Body of a floor robot's roller mop. Millimetres from a floor datum; x forward, y left, z up; mop down.

- Roller Ø42: axis x -89.5, z 21, y -185 to 71. A Ø46 guard swings round it.
- Bay, with 15 lift: front x -52, roof z 63, rear R29.8 about x -89.5, z 33.2.
- Upright Ø4 guide pins at (x,y) (-63.5,-88), (-63.5,28).
- Lift plunger Ø4.1, spring Ø5.7 seated at z 28.6: (-63.4,-31.6).
- Scraper's top z 23.3; 2.2 screws at x -62, y -166, -110, -62, -18, 18.
- Tray barbs: front, y -130 and 45, z 18.5-22.
- Right end y -184: tongue 9.04x15.84, 8 long, centred x -61.2, z 36; latch hooks at y -182, below z 11.
- Guard motor 10x12x32, kept dry: x -63.2, z 36.2, face y 70.5.
- Water in (-63.5,-6), out (-63.5,8); wet the pile evenly.
- Roller motor's two Ø1 wires: from the left end at x -72, z 43-46, to the guard motor.
- Guard's catch, 8 wide and 3 high: in the rear wall's foot, y 63.

Plates close top and left end. Floor force 10 N. 300,000 yearly.

So many seats round one roller belong in a single moulding. I choose glass-filled PBT, which stays stiff over 260 mm and takes up little water.

It is a hood open to the floor, with 1.8 mm walls. The rear arc of 28 mm radius clears the bay by 1.8 mm when lifted, and the top at z 46 rises to 61.

All but the latch's bar, which stands on the front wall, hangs from the roof: scraper bosses, spring well, suction tube and a box for the motor, all open along the mould's pull. The guide bores are narrowest, 4.12 mm, at z 33 and widen both ways. One is a slot, so the pins' spacing cannot jam it.

For even wetting, a channel in the roof forks five times to 32 outlets of 1.1 mm, 7.5 mm apart. All paths are equally long. The outlets end in a lip that touches the pile, so drops need not form. The top plate closes channel and motor box together.

Only the tray's windows and the openings in the right end need slides.

The part in CadQuery (millimetres):

```python
"""Mop carriage."""

import cadquery as cq
from math import cos, radians, sin, tan

DRAFT = 0.6
LEAN = tan(radians(DRAFT))
THIN = 1.8  # walls
SMALL = dict(boss=4.6, pilot=1.75)
ROLLER = -89.5, 21
MOP_SPRING_Z, PLUNGER_END = (28.6, 43), 27
CARRIAGE_X, CARRIAGE_R, CARRIAGE_Z = -54.3, 28, (9, 46)  # front wall, rear arc, foot and top
CARRIAGE_Y = -184, 76.5
GROOVES_Y = [-171 + 4.5 * k for k in range(14)]
OUTLETS, OUTLET_X, OUTLET_Y, OUTLET_Z = 32, -79.6, (-171, 61.5), 39.4
BRANCH_WIDTH, BRANCH_STEP, BRANCH_FLOOR, FEED_X = 1.4, 2.6, 44.8, -58  # of the manifold
GUIDE_X = -63.5
GUIDE_Y = (-88, 28)
GUIDE_PINS = [(GUIDE_X, y) for y in GUIDE_Y]
GUIDE_WAIST_Z = 33  # of the carriage's bores; the pins' ends stay in it when the mop is pressed down
NIPPLES_Y = -6, 8  # clean and dirty water
ROLLER_WIRES = (-72, 61, 43)
SCRAPER_Z = 22.5
SCRAPER_T = 0.8
SCRAPER_SCREWS_Y = (-166, -110, -62, -18, 18)
TRAY_Z = (9, SCRAPER_Z)
TRAY_FLOOR = 11.6
TRAY_CATCHES_Y = (-130, 45)
LATCH_BAR = -63.5, CARRIAGE_Y[0] + 2, 11  # its tip, inner face and top
END_SOCKET, END_SOCKET_DEPTH = (-65.8, -56.6, 28, 44), 9  # x and z
LIFT_RACK_Y = -31.6
LIFT_RACK_BACK = -61
COVER_MOTOR = -63.2, 70.5, 36.2
MOTOR_SEAL = 3.3, 1.9  # its radius and length
CATCH = -115.4, 63


def polar(r, angle, centre=(0, 0)):
    return centre[0] + r * cos(radians(angle)), centre[1] + r * sin(radians(angle))


def blocks(rects, start, end, draft=DRAFT):
    """Upright blocks over (x0, x1, y0, y1): true to size at start, and narrowing toward end."""
    solids = cq.Workplane("XY")
    for x0, x1, y0, y1 in rects:
        solids = solids.union(
            cq.Workplane("XY", origin=((x0 + x1) / 2, (y0 + y1) / 2, start))
            .rect(abs(x1 - x0), abs(y1 - y0))
            .extrude(end - start, taper=draft)
        )
    return solids


def block(x0, x1, y0, y1, start, end, draft=DRAFT):
    return blocks([(x0, x1, y0, y1)], start, end, draft)


def discs(d, points, start, end, draft=DRAFT):
    """Upright round pieces: true to size at start, and narrowing toward end."""
    return (
        cq.Workplane("XY", origin=(0, 0, start))
        .pushPoints(points)
        .circle(d / 2)
        .extrude(end - start, taper=draft)
    )


SCRAPER_SCREWS = [(-62, y) for y in SCRAPER_SCREWS_Y]
LIFT_RACK_SCREW = LIFT_RACK_BACK - 2.4, LIFT_RACK_Y


def carriage_section(start, end, t=0, foot=CARRIAGE_Z[0]):
    """Across the carriage, grown by t, and extruded along y."""
    top, r = CARRIAGE_Z[1] + t, CARRIAGE_R + t
    centre = ROLLER[0], CARRIAGE_Z[1] - CARRIAGE_R
    rear = polar(r, 179, centre)
    return (
        cq.Workplane("XZ", origin=(0, start, 0))
        .moveTo(CARRIAGE_X + t + LEAN * (CARRIAGE_Z[0] - foot), foot)
        .lineTo(CARRIAGE_X + t - LEAN * (top - CARRIAGE_Z[0]), top)
        .lineTo(*polar(r, 90, centre))
        .threePointArc(polar(r, 135, centre), rear)
        .lineTo(rear[0] - tan(radians(1)) * (rear[1] - foot), foot)
        .close()
        .extrude(start - end)
    )


def outlets():
    first, last = OUTLET_Y
    return [(OUTLET_X, first + k * (last - first) / (OUTLETS - 1)) for k in range(OUTLETS)]


def feed(half):
    middle, nipple = sum(OUTLET_Y) / 2, NIPPLES_Y[0]
    return [
        (GUIDE_X - half, FEED_X + half, nipple - half, nipple + half),
        (FEED_X - half, FEED_X + half, middle - half, nipple),
        (OUTLET_X + 4 * BRANCH_STEP, FEED_X, middle - half, middle + half),
    ]


def manifold():
    """The feed forks five times, so that the way to each outlet is equally long and each gets its share of a pump's pulse."""
    half, x, ends, grooves = BRANCH_WIDTH / 2, OUTLET_X, [y for _, y in outlets()], []
    while len(ends) > 1:
        forks = list(zip(ends[::2], ends[1::2]))
        ends = [(a + b) / 2 for a, b in forks]
        grooves += [(x - half, x + half, a - half, b + half) for a, b in forks]
        grooves += [(x, x + BRANCH_STEP, y - half, y + half) for y in ends if len(ends) > 1]
        x += BRANCH_STEP
    return feed(1) + grooves


def wire_groove(t=0):
    """From the roller's motor into the dry box; the wires are laid in before the top plate closes it."""
    x, y, _ = ROLLER_WIRES
    return [
        (x - 1.2 - t, x + 1.2 + t, y - 1.2 - t, CARRIAGE_Y[1] + 1),
        (x, COVER_MOTOR[0], y - 1.2 - t, y + 1.2 + t),
    ]


def seal_notch():
    """Open upward, round the cover motor's shaft."""
    x, face, z = COVER_MOTOR
    r, length = MOTOR_SEAL
    top = CARRIAGE_Z[1]
    mouth = r + 0.02 * (top - z)
    return (
        cq.Workplane("XZ", origin=(0, face, 0))
        .moveTo(x - mouth, top)
        .lineTo(*polar(r, 181, (x, z)))
        .threePointArc(polar(r, 270, (x, z)), polar(r, 359, (x, z)))
        .lineTo(x + mouth, top)
        .close()
        .extrude(-(0.2 + length))
    )


def carriage_fittings():
    """What hangs from the carriage's roof, and the latch's bar on its front wall."""
    top, seat_z, front = CARRIAGE_Z[1] - 1, SCRAPER_Z + SCRAPER_T, CARRIAGE_X - 1.2
    (x, face, z), (first, last) = COVER_MOTOR, OUTLET_Y
    roof = [(OUTLET_X - 2, OUTLET_X + 4 * BRANCH_STEP + 2, first - 2.2, last + 2.2)] + feed(2.4)
    return (
        blocks(roof, top, BRANCH_FLOOR - 1.4, draft=0)
        .union(block(OUTLET_X - 1.5, OUTLET_X + 1.5, first - 1.8, last + 1.8, top, OUTLET_Z))  # the pile wipes the outlets in this lip, so that no drop has to form
        .union(blocks(wire_groove(1.3), top, ROLLER_WIRES[2] - 1.2))
        .union(discs(8.2, GUIDE_PINS, top, seat_z))
        .union(discs(6, [(GUIDE_X, NIPPLES_Y[1])], top, TRAY_FLOOR + 1.1))  # sucks the tray empty
        .union(discs(SMALL["boss"] + 2 * LEAN * (top - seat_z), SCRAPER_SCREWS, top, seat_z))
        .cut(discs(SMALL["pilot"], SCRAPER_SCREWS, seat_z, seat_z + 9))
        .union(discs(9.2, [LIFT_RACK_SCREW], top, PLUNGER_END))  # the spring's well
        .union(block(END_SOCKET[0] - 1.6, front, CARRIAGE_Y[0] - 1, CARRIAGE_Y[0] + END_SOCKET_DEPTH + 1.6, top, END_SOCKET[2] - 1.6))
        .union(block(x - 6.5, front, face - 33.9, face + 0.1 + MOTOR_SEAL[1], top, z - 7.4))  # the cover motor's dry box; its end also keeps an idler gear of the guard's drive on its stub
        .union(block(x - 4.5, x + 4, face - 11, face - 9.4, z - 7, seat_z))  # backs the scraper
        .union(block(LATCH_BAR[0], front, CARRIAGE_Y[0] - 1, LATCH_BAR[1], CARRIAGE_Z[0], LATCH_BAR[2], draft=0))
    )


(right, left), (foot, top) = CARRIAGE_Y, CARRIAGE_Z
centre, (x, face, z) = (ROLLER[0], top - CARRIAGE_R), COVER_MOTOR

carriage = carriage_section(right, left)

c, s = polar(1, 172)
grooves = cq.Workplane(cq.Plane(origin=(centre[0] - 0.25, 0, centre[1]), xDir=(c, 0, s), normal=(-s, 0, c)))
for y in GROOVES_Y:
    grooves = grooves.polyline([(CARRIAGE_R + 0.3, y - 1.8), (CARRIAGE_R + 0.3, y + 1.8), (CARRIAGE_R - 0.5, y)]).close()
carriage = carriage.cut(grooves.revolve(85, (0, 0), (0, 1)))

carriage = carriage.cut(carriage_section(right - 1, left + 1, -THIN, 0).cut(carriage_fittings()))

carriage = (
    carriage.cut(blocks(manifold(), top, BRANCH_FLOOR, draft=0))
    .cut(discs(1.1, outlets(), top - 0.5, OUTLET_Z - 1, draft=0))
    .cut(blocks(wire_groove(), top, ROLLER_WIRES[2]))
    .cut(block(x - 5.25, x + 5.25, face - 32.4, face + 0.2, top, z - 6))
    .cut(seal_notch())
    .cut(block(x - 1.8, x + 1.8, face, left + 1, top, top - 2, draft=0))  # the motor's shaft comes down through this
)
for end in (top, SCRAPER_Z):  # for the guide pins: one round, one slotted
    carriage = carriage.cut(discs(4.12, [GUIDE_PINS[0]], GUIDE_WAIST_Z, end, draft=-DRAFT)).cut(
        cq.Workplane("XY", origin=(GUIDE_X, GUIDE_Y[1], GUIDE_WAIST_Z))
        .slot2D(0.6 + 4.12, 4.12, 90)
        .extrude(end - GUIDE_WAIST_Z, taper=-DRAFT)
    )
carriage = (
    carriage.cut(discs(3.1, [(GUIDE_X, NIPPLES_Y[1])], top, TRAY_Z[0]))
    .cut(discs(2.4, SCRAPER_SCREWS, top, SCRAPER_Z + 11.5))
    .cut(discs(6.3, [LIFT_RACK_SCREW], top, MOP_SPRING_Z[0]))
    .cut(discs(4.3, [LIFT_RACK_SCREW], MOP_SPRING_Z[0], PLUNGER_END, draft=0))
    .cut(block(CATCH[0] - 4, CATCH[0] + 2, CATCH[1] - 4.1, CATCH[1] + 4.1, foot, foot + 3, draft=0))
)

# The end cover's socket
x0, x1, z0, z1 = END_SOCKET
carriage = carriage.cut(
    cq.Workplane("XZ", origin=((x0 + x1) / 2, right - 1, (z0 + z1) / 2))
    .placeSketch(cq.Sketch().rect(x1 - x0, z1 - z0).vertices().fillet(1))
    .extrude(-(END_SOCKET_DEPTH + 1), taper=DRAFT)
)

# The drip tray snaps into these.
for y in TRAY_CATCHES_Y:
    carriage = carriage.cut(
        cq.Workplane("YZ", origin=(CARRIAGE_X + 1, y, TRAY_Z[1] - (4.05 + 0.5) / 2))
        .rect(9, 4.05 - 0.5)
        .extrude(-3.2, taper=DRAFT)
    )

carriage = carriage.intersect(
    cq.Workplane("XY", origin=(0, 0, foot))
    .polyline([(-50, right), (-50, left), (-110.4, left), (-119, left - 7.6), (-119, right)])
    .close()
    .extrude(top + 1 - foot, taper=DRAFT)
)

result = carriage
```
